The rear of our mains-powered bench pump needs a cowl that keeps fingers off the fan, lets air in from behind and guides it forward over the motor's fins.

Take the joint between motor shell and end shield as datum, on the shaft axis, positive rearward. The shield offers three lugs at 90, 210 and 330°, of radius 60.5 mm at the datum and narrowing 1.5° rearward, each with an M4 thread at 5 mm. Its leg, 19 mm wide, passes straight down from 0 to 4.5 mm. The fins lie in front of the datum, between radii 49 and 61 mm.

The fan spins from 17 to 39 mm. Its radius is 55 mm up to 30 mm, then falls to 47 mm at 39 mm.

The shelf leaves 95 mm behind the datum and 80 mm to each side. Below, the tail of the rear foot ends 62.5 mm from the axis, at 9 mm. Expect knocks but no working load, at 10 to 40 °C ambient. IEC 61010-1 applies. Yearly need: 3,000.

Since it encloses the end of a mains motor, the cowl is moulded in flame-retardant PC-ABS V0. The wall is about 2 mm throughout.

Its open end is 125 mm across outside and 121 mm inside, so it sits on the lugs and directs the air into the fins. The side narrows by 1.5°, which releases it from the mould and matches the lugs. From 33.5 mm it slopes in to 85 mm across at the end, following the fan's cut corner. At 56 mm long it keeps the inner face of the grille 15 mm behind the blades.

The grille has 69 square holes of 6 mm with 2 mm bars between them, giving 69 × 36 = 2,480 mm² of opening. A 12 mm test finger can't pass through.

A notch 21 mm wide and 5 mm deep clears the leg by about 1 mm on each side. The three 4.5 mm screw holes point radially and would need slides in the tool, so they are drilled in a jig afterwards.

The part in CadQuery (millimetres):

```python
"""Fan cowl."""

from math import hypot, radians, tan
import cadquery as cq

CAST_DRAFT = 1.5
CORE_DRAFT = 3
WALL = 2
CLEAR = {4: 4.5, 5: 5.5, 6: 6.6}
LUG_ANGLES = (90, 210, 330)
LUG_SCREW = 5
LEG_W = 19
LEG_T = 4.5
COWL_R, COWL_BAND, COWL_L, COWL_END_R = 62.5, 33.5, 56, 42.5
GRILLE_R, GRILLE_PITCH, GRILLE_HOLE = 36, 8, 6


def turned(points, radius):
    """An (r, z) outline with its outer corners rounded, revolved about z."""
    profile = (
        cq.Sketch()
        .polygon([*points, points[0]])
        .vertices("not (<X or <Y)")
        .fillet(radius)
    )
    return cq.Workplane("XZ").placeSketch(profile).revolve(360, (0, 0, 0), (0, 1, 0))


def cowl_outline(inset=0):
    r = COWL_R - inset
    return [(0, 0), (r, 0), (r - COWL_BAND * tan(radians(CAST_DRAFT)), COWL_BAND - 0.4 * inset),
            (COWL_END_R - 0.4 * inset, COWL_L - inset), (0, COWL_L - inset)]


holes = True

body = turned(cowl_outline(), 8).cut(turned(cowl_outline(WALL), 8 - WALL))

steps = [GRILLE_PITCH * i for i in range(-4, 5)]
grille = (
    cq.Workplane("XY", origin=(0, 0, COWL_L))
    .pushPoints([(x, y) for x in steps for y in steps if hypot(x, y) < GRILLE_R])
    .rect(GRILLE_HOLE, GRILLE_HOLE)
    .extrude(-WALL)
)
body = body.cut(grille)

# notch for the shield's leg
notch = (
    cq.Workplane("XY", origin=(0, -COWL_R, 0))
    .rect(LEG_W + 2, 12)
    .extrude(LEG_T + 0.5, taper=CORE_DRAFT)
)
body = body.cut(notch)

if holes:
    lug_hole = (
        cq.Workplane("YZ", origin=(COWL_R, 0, LUG_SCREW))
        .circle(CLEAR[4] / 2)
        .extrude(-2 * WALL)
    )
    for a in LUG_ANGLES:
        body = body.cut(lug_hole.rotate((0, 0, 0), (0, 0, 1), a))

result = body
```
